Circuit boards lie on this table while a gantry mill cuts them. It rests on two end plates, each 16 mm thick, at the ends of a 457 mm long frame. From the middle of the front edge, at the plates' top: M5 threads at x ±44 and ±132, y 8 and 449; 5 mm dowels, 6 mm proud, at (-88, 8) and (88, 449); shaft set screws at x ±114.5, y 8 and 449, turned from above with a 3 mm key. Dust skirts hang below on M4 screws that reach in 7 mm, at x ±136, y 58.5, 228.5 and 398.5. Gantry legs pass at x ±148. The sprung foot presses with 26 N anywhere within x ±127, y 2.5 to 307.5; its free low point is 17.5 mm above the end plates, and a 0.8 mm board on 2 mm backing must lift it by at least 1 mm. Registration pins need a central slot 9 wide and 5.5 deep, open in front. Yearly need: 100.

The table must be flat and stiff between its end plates, and its height decides whether the foot lands. At 16 mm thick, a thin board on its backing reaches 18.8 mm, which lifts the foot by 1.3 mm. Over the 425 mm clear span, 26 N at mid-length bends the plate about 0.006 mm; 8 mm plate would bend some 0.05 mm.

I mill it from 6061-T6 plate, 292 x 457 mm, which leaves 2 mm to each leg. Both sides are faced and the working face is cut last. It is then clear anodised, with threads and screw seats masked, so that the screws connect it to earth.

The M5 heads sink 6 mm, so they lie 1 mm below the surface. Two dowel holes, one at each end and on opposite sides, fix the position. The skirts' M4 threads are blind from below and leave the top whole. Four 4.8 mm holes let the key through to the shafts' set screws. The pin slot is 319 mm long with a round end, so it runs past the last cutting position and leaves 10.5 mm beneath it.

CAD program (CadQuery, mm):

```python
"""Table. The solid's origin is the middle of its underside: its y is the brief's y less 228.5, and its z is the same."""

import cadquery as cq

PLATE = 16
TABLE_W, TABLE_L = 292, 457
SLOT_W, SLOT_DEPTH, SLOT_L = 9, 5.5, 319
FOOT_X = 132
SKIRT_FLANGE = 20
SKIRT_WALL = 3
X_SHAFT_X = 114.5
END_YS = (PLATE / 2 - TABLE_L / 2, TABLE_L / 2 - PLATE / 2)
DRILL_POINT = 0.3
DOWEL_D = 5
PITCH = {3: 0.5, 4: 0.7, 5: 0.8, 6: 1}
CLEARANCE = {3: 3.4, 4: 4.5, 5: 5.5, 6: 6.6}
COUNTERBORE = {3: 6, 4: 7.5, 5: 9.5, 6: 11}


def hole(spots, *profile):
    """Round holes up from z = 0 at these spots, by (diameter, depth) along their wall."""
    tool = (
        cq.Workplane("XZ")
        .polyline([(0, 0), *((d / 2, depth) for d, depth in profile)])
        .close()
        .revolve(360, (0, 0, 0), (0, 1, 0))
        .val()
    )
    return cq.Workplane("XY").pushPoints(spots).eachpoint(lambda place: tool.moved(place), True)


def tapped(spots, size, reach):
    """A blind thread for a screw that goes in by reach."""
    thread, core = reach + 2 * PITCH[size], size - PITCH[size]
    end = thread + 2 * PITCH[size]
    return hole(spots, (size, 0), (size, thread), (core, thread), (core, end), (0, end + DRILL_POINT * core))


def reamed(spots, d, depth):
    """A blind dowel hole."""
    core = d - 0.2
    return hole(spots, (d, 0), (d, depth), (core, depth), (core, depth + 1), (0, depth + 1 + DRILL_POINT * core))


TABLE_SCREWS = [(k * FOOT_X / 3, y) for y in END_YS for k in (-3, -1, 1, 3)]
SKIRT_X = TABLE_W / 2 - SKIRT_FLANGE / 2
SKIRT_SCREWS = [(x, y) for x in (SKIRT_X, -SKIRT_X) for y in (-170, 0, 170)]
SHAFT_SCREWS = [(x, y) for y in END_YS for x in (X_SHAFT_X, -X_SHAFT_X)]
DOWEL_L = 12
TABLE_DOWELS = [(k * 2 * FOOT_X / 3, y) for k, y in zip((-1, 1), END_YS)]

table = (
    cq.Workplane("XY")
    .box(TABLE_W, TABLE_L, PLATE, centered=(True, True, False))
    .faces(">Z")
    .workplane(origin=(0, 0, PLATE))
    .center(0, -TABLE_L / 2)
    .slot2D(2 * SLOT_L, SLOT_W, 90)
    .cutBlind(-SLOT_DEPTH)
    .faces(">Z")
    .workplane(origin=(0, 0, PLATE))
    .pushPoints(TABLE_SCREWS)
    .cboreHole(CLEARANCE[5], COUNTERBORE[5], 6)
    .faces(">Z")
    .workplane(origin=(0, 0, PLATE))
    .pushPoints(SHAFT_SCREWS)
    .hole(4.8)  # a hex key reaches the shafts' set screws
)
table = table.cut(tapped(SKIRT_SCREWS, 4, 10 - SKIRT_WALL))
table = table.cut(reamed(TABLE_DOWELS, DOWEL_D, DOWEL_L / 2 + 0.5))

result = table
```
